Inside a vacuum gauge, a 1.5 mm molybdenum anode at 2.4 kV leaves an alumina insulator through its open bore. The part wanted here closes that bore vacuum-tight, carries the anode and keeps sputtered metal from coating the ceramic. Take the insulator's flat nose end as datum: the nose is 4.5 mm in diameter with a 1.7 mm bore, and an earthed header begins 5 mm behind the datum. An earthed disc with a 5.5 mm eye ends 2.5 mm ahead of it, and a wire near earth potential passes 6.5 mm from the axis. Air pressure pushes the part off the nose with up to 1.6 N. It is joined in a vacuum furnace with silver-copper filler and later baked at 140 °C. Yearly need: 3,000.

The joint to alumina decides the material: Kovar grows nearly as the ceramic does, so the braze isn't torn on cooling. I turn it from bar in one chucking and nickel-plate it for the silver-copper filler.

A 0.4 mm plate lies on the nose and seals it. In front, a hub of 2.3 mm diameter lengthens the anode's braze seat to 2 mm, bored 1.55 mm for 0.05 mm of play. It is slim enough to keep 1.6 mm radially from the rim of the disc's eye.

Behind the plate a skirt, 7.5 mm outside and 6.5 mm inside, runs 3 mm back over the nose. It leaves 1 mm of space round the ceramic, so metal arriving from the front can't build a bridge there. It stops 2 mm short of the header and stays 2.75 mm from the wire, which keeps the high voltage clear of earth.

The model, in OpenSCAD:

```openscad
// Sputter shield. Seals the anode to the insulator's nose at z = 0; its skirt hides the ceramic from the discharge.

$fn = 96;

FIT = 0.05;
ANODE_D = 1.5;
SHIELD_D = 7.5;
SHIELD_BORE = 6.5;
SHIELD_L = 3;
SHIELD_T = 0.4;
HUB_D = 2.3;
HUB_L = 2;

// A solid of revolution about z, from [diameter, z] corners.
module turned(corners) {
    rotate_extrude()
        polygon([for (c = corners) [c[0] / 2, c[1]]]);
}

turned([
    [ANODE_D + FIT, -HUB_L],
    [HUB_D, -HUB_L],
    [HUB_D, -SHIELD_T],
    [SHIELD_D, -SHIELD_T],
    [SHIELD_D, SHIELD_L],
    [SHIELD_BORE, SHIELD_L],
    [SHIELD_BORE, 0],
    [ANODE_D + FIT, 0]
]);
```
